- Cuts grass for a robotic mower that creeps forward at 0.42 m/s.
- Datum: spindle axis, z = 0 at the blade's underside.
- Must cut at least 250 mm wide; the guard's wall stands at radius 150 mm.
- Hub: a 43.6 mm spigot with crush ribs out to 44.2 mm, and three 3.9 mm screws from below at radius 28 mm, 120° apart. Its plate lies on the upper face out to radius 52 mm.
- Turns clockwise seen from above, 4,000 rpm, up to 0.7 N m.
- Hits twigs and small stones; always damp.
- It must run without balancing each piece.
- 10,000 a year, plus spares.

A 280 mm circle leaves 10 mm to the guard and beats the 250 mm asked for. Three equal arms balance each other by shape, and pass a point 200 times a second. The mower advances only 2.1 mm between cuts, so short edges are enough: each runs from radius 102 mm to the tip. The edges sweep back about 32° from the arm's centre line, so that twigs slide outward.

The blade is stamped from 1.5 mm C45 sheet, bore, holes and outline at one stroke, which keeps them true to each other. Spin hardly loads it: one arm of 78 g pulls with 960 N, about 8 MPa at its root. Hardening to 45 HRC keeps an edge without making it brittle against stones.

The leading edges are ground from above at 25°, down to a 0.3 mm land that resists chipping. The 44 mm bore squeezes the hub's ribs and centres itself. A coating slows rust.

CAD program (CadQuery, mm):

```python
"""Blade."""

import math
import cadquery as cq

CLEAR_D = 4.4
BLADE_R, BLADE_THICK, BLADE_SHOULDER, BLADE_WAIST, BLADE_BORE, BLADE_BEVEL, BLADE_LAND, BLADE_SCREW_R = 140, 1.5, (98, 29), 50, 44, 25, 0.3, 28
BLADE_ROUNDS, BLADE_EDGE = (8, 2, 2, 8, 20), (-8, 60)   # corner radii; where the bevel runs, from the shoulder


def polar(radius, angle):
    return radius * math.cos(math.radians(angle)), radius * math.sin(math.radians(angle))


BLADE_SCREWS = [polar(BLADE_SCREW_R, 120 * i + 30) for i in range(3)]


def blade_corners():
    """The outline of one arm of the blade, counter-clockwise; it turns clockwise seen from above."""
    (x, y), tip = BLADE_SHOULDER, math.sqrt(BLADE_R ** 2 - 9)
    return [(x, -y), (tip, -3), (tip, 3), (x, y), polar(BLADE_WAIST, 60)]


def turned_by(point, angle):
    return polar(math.hypot(*point), math.degrees(math.atan2(point[1], point[0])) + angle)


blade = (
    cq.Workplane("XY")
    .polyline([turned_by(p, 120 * i) for i in range(3) for p in blade_corners()])
    .close()
    .moveTo(0, 0)
    .circle(BLADE_BORE / 2)
    .pushPoints(BLADE_SCREWS)
    .circle(CLEAR_D / 2)
    .extrude(BLADE_THICK)
)
for corner, radius in zip(blade_corners(), BLADE_ROUNDS):
    places = [cq.Vector(*turned_by(corner, 120 * i), BLADE_THICK / 2) for i in range(3)]
    blade = (
        blade.edges("|Z")
        .filter(lambda e: any((e.Center() - place).Length < 0.01 for place in places))
        .fillet(radius)
    )

shoulder, tip = (cq.Vector(*p, 0) for p in blade_corners()[:2])
edge = cq.Plane(origin=shoulder, xDir=(shoulder - tip).cross(cq.Vector(0, 0, 1)), normal=tip - shoulder)
rise = math.tan(math.radians(BLADE_BEVEL))
bevel = (
    cq.Workplane(edge)
    .workplane(offset=BLADE_EDGE[0])
    .polyline([(-0.5, BLADE_LAND - 0.5 * rise), (4, BLADE_LAND + 4 * rise), (-0.5, BLADE_LAND + 4 * rise)])
    .close()
    .extrude(BLADE_EDGE[1] - BLADE_EDGE[0])
)
for i in range(3):
    blade = blade.cut(bevel.rotate((0, 0, 0), (0, 0, 1), 120 * i))

result = blade
```
